- Carries a floor robot's right drive wheel with its gears and motor, and lets it follow the floor; 300,000 a year.
- Datum: wheel axis, at the gears' inner plane; (rearward, up) in mm.
- Pivot pin Ø5 at (−60, −13), between hood walls 39.6 inboard and 15.8 outboard. Swing: 27 degrees down.
- Axle bearing 10 × 19 × 5, just inboard of the datum.
- Gears up to 10.8 outboard, on a line forward and 9 degrees up: idler pins Ø2 × 14 at 22.4 and 41.0, motor shaft at 56.0. Wheels Ø36.3, Ø30.8 and Ø24.7. A flat cover closes them.
- Motor inboard: Ø24.4, spigot Ø6.4, two M3 holes 17 apart.
- Spring: 16 N rearward at (−54, 26.8), 4.5 outboard.
- Stops: hood at (18.4, 27.7), chassis floor at height −18, both reachable 9 to 11 outboard.
- Worst load: 47 N up at the tyre, 13 inboard; 0.6 N m drive torque.
- Dust and hair.

If the gear housing is itself the arm, no separate lever is needed and all axles sit in one piece. It must keep their distances under load, so it is moulded in glass-filled nylon, with a 2.5 mm floor and 1.8 mm walls that follow the gears.

The pivot tube is 54.6 mm long, nearly the whole width of the hood, because the wheel load lies to one side and tries to tilt the arm. Its core must taper, so the hole is moulded undersize and drilled to a straight 5.2 mm.

A horn above the axle meets both stops. With 47 N at the tyre, 60 mm from the pivot, and the horn 78.4 mm from it, the upper stop takes 47 × 60 / 78.4 = 36 N without the spring's help. A web leads that straight into the housing.

The spring hooks on a peg above the motor's axis. The bearing is bonded into a boss on the inboard side. Idler pins are pressed 1.3 mm into the floor.

The model, in build123d:

```python
"""Right arm, placed in the robot: x = 0 is the robot's middle, y runs rearward, z up from the floor, and outboard is -x.

The brief's datum lies at (-137, 0, 35). The left arm is built first, then mirrored."""

import math
from functools import cache
from build123d import *

DRAFT = 0.6
CHASSIS_WALL = 3
SMALL_PILOT = 1.75
SMALL_BOSS = 5.2
FLOOR_Z = 14
FLOOR_TOP = FLOOR_Z + CHASSIS_WALL
STAGE_1 = (0.5, 12, 48)
STAGE_2 = (0.6, 12, 50)
WHEEL_STAGE = (0.8, 12, 44)
SHIFT = 0.3
BOX_ROOM, BOX_FLOOR, BOX_WALL, GEAR_PIN = 11.4, 2.5, 1.8, 2
GEAR_PIN_L, PIN_SLOT = 14, 0.4  # the slot's free length
GEAR_END = BOX_ROOM - 0.6
THRUST_BOSS = 3.4
PIN_SEAT = (GEAR_PIN_L - BOX_ROOM) / 2
MOTOR_370 = dict(d=24.4, length=30.8, shaft=2, boss=6.4, screw=3, holes=17)
WHEEL_R = 35
ARM_X, ARM_RISE, ARM_DROP, ARM_PIVOT, PIVOT_D = 137, 9, 27, (-60, 22), 5
HOOD_X = (110, 155)
HOOD_BULGE_X = 95.2
HOOD_WALL = 2.2
SPRING_Z = 61.8
SPRING_Y = (-54, 26)
HORN_REACH, HORN_R = 87, 3
CUT = Mode.SUBTRACT
SIDE = Plane.YZ  # sketch in y and z, drawn toward +x


def polar(r, angle, centre=(0, 0)):
    return (centre[0] + r * math.cos(math.radians(angle)), centre[1] + r * math.sin(math.radians(angle)))


def turned(point, angle, centre=(0, 0)):
    x, y = point[0] - centre[0], point[1] - centre[1]
    return polar(math.hypot(x, y), math.degrees(math.atan2(y, x)) + angle, centre)


def disc(d, *centres):
    with BuildSketch() as sketch:
        with Locations(*(centres or [(0, 0)])):
            Circle(d / 2)
    return sketch.sketch


def outline(*points, corner=0):
    """A polygon; a third coordinate, or corner, rounds a vertex."""
    if sum(a[0] * b[1] - b[0] * a[1] for a, b in zip(points, points[1:] + points[:1])) < 0:
        points = points[::-1]
    with BuildSketch() as sketch:
        Polygon(*[p[:2] for p in points], align=None)
        for p in points:
            if radius := (p[2] if len(p) > 2 else corner):
                fillet(sketch.vertices().sort_by_distance((p[0], p[1], 0))[0], radius)
    return sketch.sketch


def rounded(shape, radius, *corners):
    with BuildSketch() as sketch:
        add(shape)
        fillet([sketch.vertices().sort_by_distance((*c, 0))[0] for c in corners], radius)
    return sketch.sketch


def bar(a, b, width):
    """A strip from a to b with round ends."""
    with BuildSketch() as sketch:
        with Locations(((a[0] + b[0]) / 2, (a[1] + b[1]) / 2)):
            SlotCenterToCenter(math.dist(a, b), width, rotation=math.degrees(math.atan2(b[1] - a[1], b[0] - a[0])))
    return sketch.sketch


def union(shapes):
    first, *rest = shapes
    return first + rest if rest else first


def prisms(sketch, start, end, draft=DRAFT, on=Plane.XY, radius=0):
    """The sketch at start, drawn to end; its sides lean in by draft on the way, and radius rounds the end's edges."""
    solids, way = [], Vector(0, 0, math.copysign(1, end - start))
    for face in sketch.faces():
        solid = Solid.extrude(Pos(0, 0, start) * face, (0, 0, end - start))
        if draft:
            sides = [f for f in solid.faces() if abs(f.normal_at().Z) < 0.5]
            solid = solid.draft(sides, Plane((0, 0, start), z_dir=way), draft)
        if radius:
            solid = solid.fillet(radius, solid.faces().sort_by(Axis((0, 0, 0), way))[-1].edges())
        solids.append(solid.moved(on.location))
    return solids


def draw(sketch, start, end, draft=DRAFT, on=Plane.XY, mode=Mode.ADD, radius=0):
    """A drafted extrusion."""
    add(prisms(sketch, start, end, draft, on, radius), mode=mode)


def cut(sketch, mouth, floor, draft=DRAFT, on=Plane.XY, radius=0):
    """A drafted pocket."""
    draw(sketch, mouth, floor, draft, on, CUT, radius)


def drill(d, centres, mouth, floor, on=Plane.XY):
    """Plain holes."""
    draw(disc(d, *centres), mouth, floor, 0, on, CUT)


def lathed(profile, centres=((0, 0),), angles=(0, 360), on=Plane.XY):
    """Solids of revolution from a profile in radius and height."""
    face = (outline(*profile) if isinstance(profile, list) else profile).faces()[0]
    solid = Solid.revolve(Plane.XZ * face, angles[1] - angles[0], Axis.Z).rotate(Axis.Z, angles[0])
    return [solid.moved(on.location * Pos(*c[:2])) for c in centres]


def spin(profile, centres=((0, 0),), angles=(0, 360), on=Plane.XY, mode=Mode.ADD):
    add(lathed(profile, centres, angles, on), mode=mode)


def centre_distance(stage):
    module, pinion, wheel = stage
    return module * (pinion + wheel) / 2


def chain(start, angle, *stages):
    """The axes of a straight gear train, from its output to its motor."""
    return [polar(sum(map(centre_distance, stages[:k])), angle, start) for k in range(len(stages) + 1)]


def tip_radius(module, count, shift):
    return module * (count / 2 + 1 + shift)


def room_radius(stage):
    return tip_radius(stage[0], stage[2], -SHIFT) + 0.7


def gear_rooms(axes, stages, motor_room, grow=0, blend=0):
    """A round room about each axis; blend rounds the waists between them."""
    rooms = [(c, r + grow) for c, r in zip(axes, [*map(room_radius, stages), motor_room])]
    plan = union([disc(2 * r, c) for c, r in rooms])
    waists = [(v.X, v.Y) for v in plan.vertices() if sum(abs(math.dist((v.X, v.Y), c) - r) < 0.01 for c, r in rooms) > 1]
    return rounded(plan, blend, *waists) if blend else plan


def pin_seats(axes, in_cover, on=Plane.XY):
    """The idlers' pins are pressed into the case. The cover carries their other ends and shuts them in: one in a blind hole, the next in a slot along the train."""
    if in_cover:
        first, *others = axes[1:-1]
        bearing = math.degrees(math.atan2(axes[-1][1] - first[1], axes[-1][0] - first[0]))
        slots = [bar(polar(-PIN_SLOT / 2, bearing, axis), polar(PIN_SLOT / 2, bearing, axis), GEAR_PIN + 0.02) for axis in others]
        draw(disc(THRUST_BOSS, first, *others), BOX_ROOM, GEAR_END + 0.15, 0, on)
        cut(union([disc(GEAR_PIN + 0.02, first), *slots]), GEAR_END, BOX_ROOM + PIN_SEAT + 0.15, 0, on)
    else:
        drill(GEAR_PIN - 0.02, axes[1:-1], 0, -PIN_SEAT, on)


def motor_screws(axes, motor):
    """Two holes across the line of the train."""
    angle = math.degrees(math.atan2(axes[-1][1] - axes[0][1], axes[-1][0] - axes[0][0]))
    return [polar(motor["holes"] / 2, angle + turn, axes[-1]) for turn in (90, -90)]


def motor_seat(axes, motor, start, end, on=Plane.XY):
    cut(disc(motor["boss"] + 0.15, axes[-1]) + disc(motor["screw"] + 0.25, *motor_screws(axes, motor)), start, end, 0, on)


AXLE = (0, WHEEL_R)
WHEEL_STAGES = (WHEEL_STAGE, STAGE_2, STAGE_1)
WHEEL_AXES = chain(AXLE, 180 - ARM_RISE, *WHEEL_STAGES)
ARM_SCREWS = [turned((AXLE[0] - along, AXLE[1] + up), -ARM_RISE, AXLE) for along, up in ((14, 17), (10, -19.5), (37, -15.5))]
ARM = SIDE.offset(ARM_X)
HORN = polar(HORN_REACH, ARM_DROP + math.degrees(math.asin((FLOOR_TOP + HORN_R - ARM_PIVOT[1]) / HORN_REACH)), ARM_PIVOT)
HORN_ROOT, ARM_HOOK = polar(17, 97, AXLE), (SPRING_Y[0], SPRING_Z)
PIVOT_X, PIVOT_BORE = (HOOD_BULGE_X + HOOD_WALL + 0.4, HOOD_X[1] - HOOD_WALL - 0.4), PIVOT_D + 0.2


def arm_plan():
    return gear_rooms(WHEEL_AXES, WHEEL_STAGES, 12, BOX_WALL) + disc(SMALL_BOSS, *ARM_SCREWS)


@cache
def make_left_arm(drilled=True):
    inboard, outboard = (x - ARM_X for x in PIVOT_X)
    with BuildPart() as arm:
        draw(arm_plan() + bar(ARM_PIVOT, WHEEL_AXES[3], 3.4) + bar(ARM_PIVOT, ARM_SCREWS[2], 2.6), BOX_ROOM, -BOX_FLOOR, on=ARM)
        horn = bar(HORN_ROOT, HORN, 2 * HORN_R) + outline(HORN_ROOT, (HORN[0] - 2, HORN[1]), (HORN[0] - 2, AXLE[1] + 8))  # its web takes the robot's weight straight into the case
        draw(horn + bar(WHEEL_AXES[3], ARM_HOOK, 6), BOX_ROOM, BOX_ROOM - 3, 0, ARM)
        draw(disc(4, ARM_HOOK), BOX_ROOM - 3, 1.5, on=ARM)
        draw(disc(9.8, ARM_PIVOT), BOX_ROOM, inboard, on=ARM)
        draw(disc(9.2, ARM_PIVOT), BOX_ROOM, outboard, on=ARM)
        draw(disc(23.6, AXLE), -BOX_FLOOR, -6.5, on=ARM)
        cut(gear_rooms(WHEEL_AXES, WHEEL_STAGES, 12, blend=BOX_WALL), BOX_ROOM, 0, on=ARM, radius=BOX_WALL / 3)
        spin([(0, 0), (9.9, 0), (9.56, -0.4), (9.52, -5), (8, -5), (8, -6.5), (0, -6.5)], [AXLE], on=ARM, mode=CUT)  # the 6800 bearing is bonded into this seat
        motor_seat(WHEEL_AXES, MOTOR_370, 0, -BOX_FLOOR, ARM)
        pin_seats(WHEEL_AXES, False, ARM)
        cut(disc(SMALL_PILOT + 0.06, *ARM_SCREWS), BOX_ROOM, 1, on=ARM)
        for end in (inboard, outboard):
            cut(disc(PIVOT_D - 0.2, ARM_PIVOT), end, (inboard + outboard) / 2, on=ARM)
        if drilled:
            drill(PIVOT_BORE, [ARM_PIVOT], inboard, outboard, ARM)
    return arm.part


drilled = True
part = make_left_arm(drilled)

with BuildPart() as other:
    add(mirror(part, Plane.YZ, mode=Mode.PRIVATE))

result = other.part
```
